Each leg of a spraying drone leans 20° outward from a flat hub plate, and this piece joins the two. From the point where the leg's axis meets the plate's underside, the 25.4 mm leg tube ends 20 mm down that axis and has an M4 cross bolt, lying fore and aft, 20 mm beyond its end; three M4 screws come down through the plate on an 11.3 mm radius, one of them straight outboard, and reach up to 8.1 mm below it. A landing on one skid puts 193 N at the foot, 138 mm outboard, in mud and spray; 800 are needed a year.

The landing load makes 193 N × 0.138 m = 27 N m at the plate, so the piece needs a long grip on the tube and solid metal for its threads.

It is turned about the leg's axis from 6061, which gives a true 25.5 mm bore inside a 31 mm sleeve. The top is then faced 20° off square, so the angle comes from one cut. The sleeve runs to 54 mm and holds 34 mm of tube, with a 4.1 mm hole for the cross bolt.

The head is 36 mm across and solid for 20 mm along the axis. The three holes are tapped square to the slanted face, 9.5 mm deep in 12 mm drillings. The closest one stops about 4 mm short of the bore. The threads are masked when the piece is anodised.

CAD program (CadQuery, mm):

```python
"""Leg socket."""

import math
import cadquery as cq

GLUE = 0.1  # play of the bolted tube in its bore
CROSS_HOLE = 4.1
LEG_LEAN = 20
LEG_D = 25.4
LEG_HEAD = 20
LEG_SOCKET_L = 54
LEG_BOLT = 20
LEG_SOCKET_D, LEG_SLEEVE_D, LEG_CIRCLE = 36, 31, 11.3


def sin(angle):
    return math.sin(math.radians(angle))


def cos(angle):
    return math.cos(math.radians(angle))


def turn(points):
    """A half section (radius, height), revolved about Z."""
    return cq.Workplane("XZ").polyline(points).close().revolve(360, (0, 0, 0), (0, 1, 0))


def solid(profile):
    """A turned profile, closed on the axis."""
    return [(0, profile[0][1]), *profile, (0, profile[-1][1])]


LEG_SOCKET_PROFILE = [
    (LEG_SLEEVE_D / 2 - 0.5, -LEG_SOCKET_L),
    (LEG_SLEEVE_D / 2, 0.5 - LEG_SOCKET_L),
    (LEG_SLEEVE_D / 2, -LEG_HEAD - 2),
    (LEG_SOCKET_D / 2, 2 - LEG_HEAD),
    (LEG_SOCKET_D / 2, 8),
]
LEG_SOCKET_BORE = [
    ((LEG_D + GLUE) / 2 + 0.5, -LEG_SOCKET_L),
    ((LEG_D + GLUE) / 2, 0.5 - LEG_SOCKET_L),
    ((LEG_D + GLUE) / 2, -LEG_HEAD),
]
LEG_SEAT = cq.Plane((0, 0, 0), (cos(LEG_LEAN), 0, -sin(LEG_LEAN)), (sin(LEG_LEAN), 0, cos(LEG_LEAN)))  # level, in a leg's own axes

socket = turn(solid(LEG_SOCKET_PROFILE)).cut(turn(solid(LEG_SOCKET_BORE)))
socket = socket.cut(cq.Workplane(LEG_SEAT).rect(2 * LEG_SOCKET_D, 2 * LEG_SOCKET_D).extrude(LEG_SOCKET_D))
for d, deep in ((4, 9.5), (3.3, 12)):
    socket = socket.cut(cq.Workplane(LEG_SEAT).polarArray(LEG_CIRCLE, 0, 360, 3).circle(d / 2).extrude(-deep))
socket = socket.cut(
    cq.Workplane("XZ", origin=(0, 0, -LEG_HEAD - LEG_BOLT)).circle(CROSS_HOLE / 2).extrude(20, both=True)
)

result = socket
```
